All lines into a hanging robot arm enter through one panel on the back of its base. Please design that panel.

Datum: panel centre, x up, y sideways, in mm.

- Base: flat face 154 × 128 with a 128 × 86 window; six M4 threads at x 0 and ±67, y ±49; a 1 mm gasket between.
- Power connector, size 16B, from outside: centre (0, −12), screws M4 on 103 × 32, body through the panel 76 × 28.
- 15-pole D-sub, from outside: centre (−34, 32), shell 27.5 × 10.7, M3 posts 33.3 apart.
- Three air unions M12 × 1 at (11, 32), (33, 32) and (55, 32).
- Earth screw M4 at (−57, 17.5).

The power plug is pushed home and levered tight by hand. There is no reaching behind the panel once it is mounted. Splash water, IP55. 200 a year.

Since nobody can hold a nut behind the panel, every connector screws into the panel itself. That asks for a metal that takes threads in a thin sheet: S235, 3.04 mm. It gives M4 about four turns, M12 × 1 three and M3 six.

The outline and the large cut-outs are laser cut, the threads are tapped afterwards, and the plate is powder coated. For the coating all threads are plugged, and a spot of 10 mm round the earth screw is masked on the inner face: powder would clog the threads and cut the plate off from its earth. No bend is needed.

At 152 × 110 mm the plate overlaps the window by 12 mm all round, which is the gasket's land and holds the six 4.5 mm screw holes. The power cut-out, 82 × 35, leaves 3 mm or more round the connector's body. The D-sub's cut-out follows its leaning ends at 28.8 × 11.4, so the socket goes in only one way up.

The part in CadQuery (millimetres):

```python
"""Connector plate."""

import math
import cadquery as cq

CLEAR = {3: 3.4, 4: 4.5, 5: 5.5, 6: 6.6, 8: 9}


def pairs(*spots):
    """Each spot and its mirror image."""
    return [(x, side * y) for x, y in spots for side in (-1, 1)]


PORT_L = 152
PORT_W = 110
PORT_T = 3.04
PORT_SPOTS = pairs((-67, 49), (0, 49), (67, 49))
POWER_AT, POWER_CUTOUT, POWER_SCREWS = (0, -12), (82, 35), (103, 32)  # size 16B bulkhead housing
POWER_SPOTS = [(POWER_AT[0] + a * POWER_SCREWS[0] / 2, POWER_AT[1] + b * POWER_SCREWS[1] / 2) for a in (-1, 1) for b in (-1, 1)]
AIR_SPOTS = [(11 + 22 * k, 32) for k in range(3)]
USER_AT = (-34, 32)
USER_CUTOUT = (28.8, 11.4)
USER_SCREWS = 33.3
USER_SPOTS = [(USER_AT[0] + a * USER_SCREWS / 2, USER_AT[1]) for a in (-1, 1)]
EARTH_AT = (-57, 17.5)
PORT_PLATE_THREADS = [(AIR_SPOTS, 12), (USER_SPOTS, 3), ([*POWER_SPOTS, EARTH_AT], 4)]


def port_outline(length, width, r):
    return cq.Workplane("XY").rect(length, width).extrude(PORT_T).edges("|Z").fillet(r)


def d_shape(length, width, r):
    """The outline of a D-sub, whose ends lean by 10 degrees."""
    lean = math.tan(math.radians(10))
    half = length / 2 + r * lean
    return (
        cq.Workplane("XY")
        .polyline([(-half, -width / 2), (half, -width / 2), (half - width * lean, width / 2), (width * lean - half, width / 2)])
        .close()
        .extrude(PORT_T)
        .edges("|Z")
        .fillet(r)
    )


def port_plate_blank():
    return (
        port_outline(PORT_L, PORT_W, 6)
        .cut(port_outline(*POWER_CUTOUT, 2).translate((*POWER_AT, 0)))
        .cut(d_shape(*USER_CUTOUT, 3).translate((*USER_AT, 0)))
        .faces(">Z")
        .workplane(origin=(0, 0, PORT_T))
        .pushPoints(PORT_SPOTS)
        .hole(CLEAR[4])
    )


part = port_plate_blank()
for spots, d in PORT_PLATE_THREADS:
    part = part.faces(">Z").workplane(origin=(0, 0, PORT_T)).pushPoints(spots).hole(d)

result = part
```
